A swimming robot steers with two small paddles, one on each side of its stern. Please design one shape that fits both; we need four a year.

Datum: the stalk's axis and the shoulder on which the paddle seats. The stalk ends in a tenon of 7.98 mm, 16 mm long, with a 3 mm cross hole 8 mm out. A housing neck, 29 mm across, ends 0.7 mm behind the seat. The stalk's acetal bush, 14 mm across, stands out of the neck to 0.1 mm behind the seat, and the paddle's root runs on its end.

The stalk lies level, 65° outward from straight aft, and turns the paddle from 10° to 135° from upright. Lying level it should slip through the water; near upright it should brake its side and turn the robot.

It must stand 20 N square to the blade, 82 mm out and 70 mm off the axis. Stay within 150 mm along the axis and 130 mm off it. It works in fresh water and should hardly weigh there.

Steering needs a flat area well off the stalk's axis, so the blade leans 30° to one side. It reaches 102 mm along the axis and 91 mm off it, but only about 14 mm on the other side. Most of it is 6 to 7 mm thick, thin enough to slip through the water when level.

The section is the same from both faces, so one shape serves left and right. Solid PA12 is near water in density. It is sintered with the blade lying in the layers, which puts the knock's bending along them, and then sealed with paint.

Round the tenon the blade swells to about 18 mm. That leaves some 5 mm of wall at the socket's mouth and less than 3 mm at its far end. The 8 mm socket is reamed for a push fit, and the knock presses there with 6 x 1,476 / (8 x 16²) + 20 / (8 x 16) = 4.5 MPa. A 3 mm cross pin carries the torque and keeps the paddle on.

The part in FreeCAD (millimetres):

```python
"""Rear paddle. z is the stalk's axis, pointing outward, with the paddle's seat at z = 24.7; the blade lies in the YZ plane, swells round the stalk's tenon, and is the same from both sides."""

import math
import FreeCAD as App
import Part
from FreeCAD import Vector

LEAD_IN = 0.3
SERVO_H = 41.7
TAB_Z = 24.3
TAB_T = 2.4
HORN_WEB = 1.5
HOUSING_T = 16
STEER_SERVO_Z = -HOUSING_T - TAB_Z - TAB_T
STEER_HORN_Z = STEER_SERVO_Z + SERVO_H
HORN_FACE_Z = STEER_HORN_Z + HORN_WEB
STALK_HEAD_T = 5.5
HORN_GAP = 0.5
SLEEVE_L = 18
STALK_PLAY = 0.1
STALK_Z = HORN_FACE_Z + HORN_GAP
SLEEVE_Z = STALK_Z + STALK_HEAD_T + STALK_PLAY
PADDLE_Z = SLEEVE_Z + SLEEVE_L + STALK_PLAY
TENON_D, TENON_L, STALK_PIN_D, STALK_PIN_L = 8, 16, 3, 16            # a push fit in the paddle's reamed root, with a cross pin
STALK_PIN_Z = PADDLE_Z + TENON_L / 2
PADDLE_SLANT = 30
PADDLE = [(-4, -12, 16, 18), (10, -20, 10, 18), (20, -27, 5, 18), (28, -32, 4, 16), (36, -35, 6, 14), (43, -38, 13, 11), (50, -40, 27, 8), (56, -41, 37, 7),
          (64, -42, 43, 7), (76, -41, 44, 7), (90, -38, 42, 6), (110, -32, 38, 6), (122, -27, 34, 5), (134, -17, 28, 4), (141, -9, 23, 3), (145, -1, 17, 2), (147, 5, 11, 1.5)]


def rod(d, start, way, length):
    """A cylinder from a point along a direction."""
    return Part.makeCylinder(d / 2, length, start, way)


def socket(d, start, way, depth):
    """A hole with a lead-in at its mouth."""
    return rod(d, start, way, depth).fuse(Part.makeCone(d / 2 + LEAD_IN, d / 2, LEAD_IN, start, way))


def faired(rows, count):
    """Rows at even steps along the outline, on smooth curves through the given ones."""
    gaps = [math.hypot(b[0] - a[0], max(abs(v - u) for u, v in zip(a[1:4], b[1:4])) / 2) for a, b in zip(rows, rows[1:])]
    rates = [[(v - u) / h for u, v in zip(a, b)] for a, b, h in zip(rows, rows[1:], gaps)]
    slopes = [rates[0], *([(p * h + q * g) / (g + h) for p, q in zip(a, b)] for a, b, g, h in zip(rates, rates[1:], gaps, gaps[1:])), rates[-1]]
    out = []
    for i in range(count):
        run, k = i * sum(gaps) / (count - 1), 0
        while k < len(gaps) - 1 and run > gaps[k]:
            run, k = run - gaps[k], k + 1
        t, h = run / gaps[k], gaps[k]
        out.append([(1 + 2 * t) * (1 - t) ** 2 * a + t * (1 - t) ** 2 * h * p + t * t * (3 - 2 * t) * b + t * t * (t - 1) * h * q
                    for a, b, p, q in zip(rows[k], rows[k + 1], slopes[k], slopes[k + 1])])
    return out


def spline(points, first, last):
    """A cubic spline through points at parameters 0, 1, 2..., with the exact derivatives first and last at its ends."""
    n = len(points) - 1
    ways = [first] + [(points[k + 1] - points[k - 1]) * 0.5 for k in range(1, n)] + [last]
    for _ in range(40):                                                # settles the inner derivatives for even curvature
        for k in range(1, n):
            ways[k] = ((points[k + 1] - points[k - 1]) * 3 - ways[k - 1] - ways[k + 1]) * 0.25
    inner = [points[k] * 2 - points[k + 1] + (ways[k] * 2 + ways[k + 1]) * (1 / 3) for k in range(1, n)]
    poles = [points[0], points[0] + first * (1 / 3), *inner, points[n] - last * (1 / 3), points[n]]
    curve = Part.BSplineCurve()
    curve.buildFromPolesMultsKnots(poles, [4] + [1] * (n - 1) + [4], [float(k) for k in range(n + 1)], False, 3)
    return curve.toShape()


def foil(chord, thick, nose, count=10):
    """A blade's section, its chord along X; nose makes it fuller in front and finer behind."""
    step, sides = math.pi / count, []
    for start in (0, math.pi):
        turns = [start + k * step for k in range(count + 1)]
        points = [Vector(chord / 2 * math.cos(t), thick / 2 * math.sin(t) * (1 + nose * math.cos(t)), 0) for t in turns]
        ways = [Vector(lean, 1, 0) * (step * thick / 2 * (math.cos(t) + nose)) for t, lean in zip((turns[0], turns[-1]), (0, 0.03) if start == 0 else (-0.03, 0))]
        sides.append(spline(points, *ways))
    return Part.Wire(sides)


lie = App.Placement(Vector(0, 0, 0), App.Rotation(Vector(1, 0, 0), -PADDLE_SLANT))
sections = []
for at, low, high, thick in faired(PADDLE, 28):
    place = lie * App.Placement(Vector(0, (low + high) / 2, at), App.Rotation(Vector(0, 0, 1), 90))
    sections.append(foil(high - low, thick, 0).transformed(place.toMatrix()))

paddle = Part.makeLoft(sections, True, False, False, 8)
paddle = paddle.cut(Part.makeBox(200, 200, 100, Vector(-100, -100, PADDLE_Z - 100)))
paddle = paddle.cut(rod(STALK_PIN_D, Vector(-STALK_PIN_L, 0, STALK_PIN_Z), Vector(1, 0, 0), 2 * STALK_PIN_L))
paddle = paddle.cut(socket(TENON_D, Vector(0, 0, PADDLE_Z), Vector(0, 0, 1), TENON_L + 1))

result = paddle
Part.show(result)
```
